Fixed shaft at a robot's elbow. The upper arm swings on its inner end and a levelling link on its outer end. Distances run outward from the arm's middle plane.

- Held in a fork ear: 76 mm bore from 104 to 150, flat outer face 130 across.
- Upper arm's taper bearing: 65 bore, cone from 68 to 91, then a spacer ring to 102. An M60×2 nut clamps them from 60 inward, through a shield ring that fills 60 to 68.
- Link's taper bearings: 55 bore, cones at 185–208 and 259–282, closed by an 11 mm wide M50×1.5 nut.
- The link's hub, 120 across, turns from 172 outward. Its seal, 85 bore, runs at 173–182.
- Loads: 33 kN across the shaft at 90. From the link's rods, 8 kN at 368 and 10 kN at 163, in any direction.
- Neither end may work loose under reversing load.
- 800 a year.

Two cantilevers leave one ear, so the ear must hold the shaft against bending, not just carry it. I turn it from quenched and tempered 42CrMo4 and grind the seats.

The largest bending stress is where the 55 mm seat begins, at 185: 8 kN × 183 mm + 10 kN × 22 mm = 1.7 kNm, or about 103 MPa. The steel takes that with room for the step. But reversing load would start a crack in a sharp corner at 185, so this corner has a 1 mm radius, which clears the bearing's own 1.5 mm corner.

The body is 76.06 mm for a press fit in the ear. A 126 mm flange, 10 thick, pulls up on the ear's outer face with six M10 screws on a 104 circle. Flange and screw heads take 20 of the 22 mm before the link's hub.

Shoulders at 102 and 185 locate the bearing stacks. The 85 mm diameter between the flange and the link's first bearing is the seal's track. Both threads end in a relief, so each nut reaches its stack. The M60 nut is tightened hard, through cone and spacer onto the shoulder. Nothing stands between the link's two cones, so the M50 nut only sets their preload and must not be tightened fully. Locking compound keeps both nuts from working loose.

The model, in build123d:

```python
"""Right elbow shaft."""

from collections import namedtuple
from math import acos, atan2, cos, hypot, pi, radians, sin, tan
from build123d import *

def polar(radius, angle):
    return radius * cos(radians(angle)), radius * sin(radians(angle))


def box(x0, x1, y0, y1, r=0):
    return [(x0 + r, y0 + r, r), (x1 - r, y0 + r, r), (x1 - r, y1 - r, r), (x0 + r, y1 - r, r)]


def centred(a, b, r=0):
    return box(-a / 2, a / 2, -b / 2, b / 2, r)


LEAD_IN = 0.8
PRESS, TIGHT = 0.06, 0.02  # on diameter: pins and heavy outer rings in a casting; shafts in a bearing, and thin or floating outer rings
PIPE_D = 9.728  # ISO 7, R 1/8
PITCH = {3: 0.5, 4: 0.7, 5: 0.8, 6: 1, 8: 1.25, PIPE_D: 0.907, 10: 1.5, 12: 1.75, 14: 2, 16: 2, 20: 1.5, 24: 3}
FORK_IN = 104
FORK_OUT = 150
ELBOW_SEAT_Y = 68
ELBOW_SHIELD_T = 8
ELBOW_SHAFT_D = 76
ELBOW_FLANGE_D, ELBOW_FLANGE_T, ELBOW_SCREW_R = 126, 10, 52  # six M10 hold the shaft; the flange stays shut to 5 kNm, and upper arm or link asks 2.5 at most
LINK_SEAT_Y = 185
LINK_SEAT_R = 1  # in the corner where the link's seat begins and bending is largest; the bearing's own corner is 1.5
Turned = namedtuple("Turned", "start outside inside threads grooves edge", defaults=((), (), (), LEAD_IN))
ELBOW_NUT_Y = ELBOW_SEAT_Y - ELBOW_SHIELD_T
ELBOW_STEP, ELBOW_START = ELBOW_NUT_Y + 3, ELBOW_NUT_Y - 13
ELBOW_THREAD, ELBOW_RELIEF, SPACER_END = (60, 2, ELBOW_START, ELBOW_STEP - 4, True), (57, ELBOW_STEP - 4, ELBOW_STEP, True), FORK_IN - 2
ELBOW_STUB = [(60, ELBOW_STEP), (65 + TIGHT, SPACER_END), (ELBOW_SHAFT_D + PRESS, FORK_OUT), (ELBOW_FLANGE_D, FORK_OUT + ELBOW_FLANGE_T)]
RIGHT_ELBOW_SHAFT = Turned(ELBOW_START, [*ELBOW_STUB, (85, LINK_SEAT_Y), (55 + TIGHT, 279), (50, 297)], (),
                           [ELBOW_THREAD, (50, 1.5, 297, 282, True)], [ELBOW_RELIEF, (47.6, 279, 282, True)])


def circle_of(at, radius, angles):
    """Places on a bolt circle: at these angles, or so many, evenly, half a step off x."""
    if isinstance(angles, int):
        angles = [(k + 0.5) * 360 / angles for k in range(angles)]
    return [at * Pos(*polar(radius, a)) for a in angles]


def each(places, piece):
    return [p * piece for p in places]


def raised(places, height):
    return [p * Pos(0, 0, height) for p in places]


HERE = Location()
ELBOW_SCREWS = circle_of(Pos(0, 0, FORK_OUT), ELBOW_SCREW_R, 6)
Cut = namedtuple("Cut", "kind name places d depth rough", defaults=(0,))
SEATS = ("seat", "bore", "pilot")


def tap_drill(d):
    return round(d - PITCH[d] + 0.001, 1)


def drilled_depth(cut):
    return cut.depth + (3 * PITCH[cut.d] if cut.kind == "tap" else 2 if cut.kind == "ream" else 0)


def outline(corners):
    """The face inside a line drawn taut round the corners."""
    pairs = list(zip(corners, corners[1:] + corners[:1]))
    normals = [atan2(b[1] - a[1], b[0] - a[0]) - acos((a[2] - b[2]) / hypot(b[0] - a[0], b[1] - a[1])) for a, b in pairs]
    rim = lambda c, n: (c[0] + c[2] * cos(n), c[1] + c[2] * sin(n))
    with BuildSketch() as sketch:
        with BuildLine():
            for (a, b), n, following in zip(pairs, normals, normals[1:] + normals[:1]):
                Line(rim(a, n), rim(b, n))
                if b[2]:
                    sweep_angle = (following - n) % (2 * pi) - (2 * pi if b[2] < 0 else 0)
                    ThreePointArc(rim(b, n), rim(b, n + sweep_angle / 2), rim(b, following))
        make_face()
    return sketch.face()


def prism(corners, plane, start, end, draft=0, edge=0):
    """An outline extruded along the plane's normal, narrowing by draft toward its end, where its edge is rounded."""
    way = plane.z_dir * (1 if end > start else -1)
    face = plane.offset(start) * outline(corners)
    with BuildPart() as part:
        extrude(face if face.normal_at().dot(way) > 0 else -face, abs(end - start), taper=draft)
        if edge:
            fillet(part.faces().sort_by(Axis((0, 0, 0), way))[-1].edges(), edge)
    return part.part


def revolved(profile):
    """The solid that a profile of (radius, z) sweeps about z."""
    with BuildPart() as part:
        with BuildSketch(Plane.XZ):
            Polygon(*[p for p, before in zip(profile, profile[-1:] + profile) if p != before], align=None)
        revolve(axis=Axis.Z)
    return part.part


def spun(profile, places=(HERE,), mode=Mode.ADD):
    add(each(places, revolved(profile)), mode=mode)


def ring(bore, outside, z0, z1, mode=Mode.ADD):
    spun([(bore / 2, z0), (outside / 2, z0), (outside / 2, z1), (bore / 2, z1)], mode=mode)


def machine(cuts):
    """Takes faces, seats and holes out of the piece."""
    rooms = []
    for cut in cuts:
        if cut.kind == "pad":
            rooms += each(cut.places, prism(centred(*cut.d), Plane.XY, 0, cut.depth))
            continue
        r, low = cut.d / 2, -cut.depth
        if cut.kind == "face":
            profile = [(0, 0), (r, 0), (r, cut.depth), (0, cut.depth)]
        elif cut.kind == "cone":
            profile = [(0, low), (r, low), (r + cut.depth * tan(radians(30)), 0), (0, 0)]
        elif cut.kind in SEATS:
            profile = [(0, low), (r, low), (r, -LEAD_IN), (r + LEAD_IN, 0), (0, 0)]
        elif cut.kind == "groove":
            profile = [(0, low), (r, low), (r, -cut.rough), (0, -cut.rough)]
        elif cut.kind == "spigot":
            profile = [(r, low), (cut.rough / 2, low), (cut.rough / 2, 0), (r - LEAD_IN, 0), (r, -LEAD_IN)]
        elif cut.kind == "track":
            profile = [(cut.rough / 2, low), (r, low), (r, 0), (cut.rough / 2, 0)]
        elif cut.kind == "countersunk":
            profile = [(0, low), (r, low), (r, r - cut.rough / 2), (cut.rough / 2, 0), (0, 0)]
        elif cut.kind in ("sink", "counterbore"):
            profile = [(0, low), (r, low), (r, 0), (0, 0)]
        else:
            core, end = {"tap": tap_drill(cut.d) / 2 if cut.kind == "tap" else 0, "ream": r, "drill": r}[cut.kind], -drilled_depth(cut)
            profile = [(0, end - core / tan(radians(59))), (core, end), (core, low), (r, low), (r, 0), (0, 0)]
        rooms += each(cut.places, revolved(profile))
    add(rooms, mode=Mode.SUBTRACT)


def stepped(start, steps, edge, outside):
    """The line (radius, z) along steps of a turned piece, with a chamfer on each edge that stands out."""
    sign, line = (1 if outside else -1), []
    for k, (d, end) in enumerate(steps):
        begin = steps[k - 1][1] if k else start
        proud = [d > 0 and (j in (-1, len(steps)) or sign * (d - steps[j][0]) > 3 * edge) for j in (k - 1, k + 1)]
        line += [(d / 2 - sign * edge, begin), (d / 2, begin + edge)] if proud[0] else [(d / 2, begin)]
        line += [(d / 2, end - edge), (d / 2 - sign * edge, end)] if proud[1] else [(d / 2, end)]
    return line


def turn(piece):
    """Revolves a turned piece and cuts its grooves."""
    inside = piece.inside or [(0, piece.outside[-1][1])]
    spun(stepped(piece.start, piece.outside, piece.edge, True) + stepped(piece.start, inside, piece.edge, False)[::-1])
    for d, z0, z1, outside in piece.grooves:
        ring(*((d, d + 8) if outside else (0, d)), z0, z1, Mode.SUBTRACT)


RIGHT_SHAFT_CUTS = [Cut("drill", "flange screws", raised(ELBOW_SCREWS, ELBOW_FLANGE_T), 11, ELBOW_FLANGE_T + 1)]
sizes = RIGHT_ELBOW_SHAFT
cuts = RIGHT_SHAFT_CUTS

with BuildPart() as part:
    turn(sizes)
    fillet(part.edges().filter_by(GeomType.CIRCLE).filter_by_position(Axis.Z, LINK_SEAT_Y - 0.1, LINK_SEAT_Y + 0.1).sort_by(SortBy.RADIUS)[0], LINK_SEAT_R)
    if cuts:
        machine(cuts)

result = part.part
```
